Background: a dust collector's fan throws air and wood chips outward, and long shavings must not lodge in it. Each fan has six of these blades, so 24,000 are needed a year.

- They stand square on a steel disc, 230 mm across and 2 mm thick, in radial slots of 32.4 x 2.4 mm centred 75 mm from the axis.
- A hub of 40 mm diameter rises 24 mm in front of the disc.
- Air enters along the axis through a 97 mm hole in the cover. The cover's inside lies at least 82 mm in front of the disc.
- The fan goes in through a 240 mm opening.
- Behind the disc, no more than 1 mm may stand out.
- 3,450 rpm, 900 m³/h. Blades are welded in place.

Shavings slide off a flat radial blade more easily than off a curved one, and a flat blade needs no forming. At 24,000 a year it is blanked from 2 mm S235 strip in a single stroke.

The blade runs from the hub, 20 mm from the axis, to the disc's rim at 115 mm. It is 68 mm high, which leaves at least 14 mm to the cover. Toward the hub its front edge slopes down, from full height at 55 mm to 22 mm at the hub. The full-height part thus lies outside the 48.5 mm radius of the inlet, and chips have room to turn outward.

A tab, 30 mm long and 3 mm deep, drops through the disc's slot. It places the blade and backs up the weld.

At 90 g, centred 73 mm out, it pulls with 0.09 x 361² x 0.073 = 860 N, on average 9 N/mm over 95 mm of joint. All corners have a 1 mm radius for the die.

CAD program (CadQuery, mm):

```python
"""Fan blade. A flat radial blade; its tab in the disc spaces it and backs up the weld."""

import cadquery as cq

FAN_D = 230
FAN_T = 2
BLADE_H = 68
BLADE_ROOT_H = 22
BLADE_EYE_R = 55
TAB_R, TAB_L, TAB_H, BLADE_CORNER = 75, 30, 3, 1
HUB_D = 40
BLADE = [(HUB_D / 2, 0), (TAB_R - TAB_L / 2, 0), (TAB_R - TAB_L / 2, -TAB_H), (TAB_R + TAB_L / 2, -TAB_H), (TAB_R + TAB_L / 2, 0),
         (FAN_D / 2, 0), (FAN_D / 2, BLADE_H), (BLADE_EYE_R, BLADE_H), (HUB_D / 2, BLADE_ROOT_H)]

result = (
    cq.Workplane("XY")
    .polyline(BLADE)
    .close()
    .extrude(FAN_T / 2, both=True)
    .edges("|Z")
    .fillet(BLADE_CORNER)
)
```
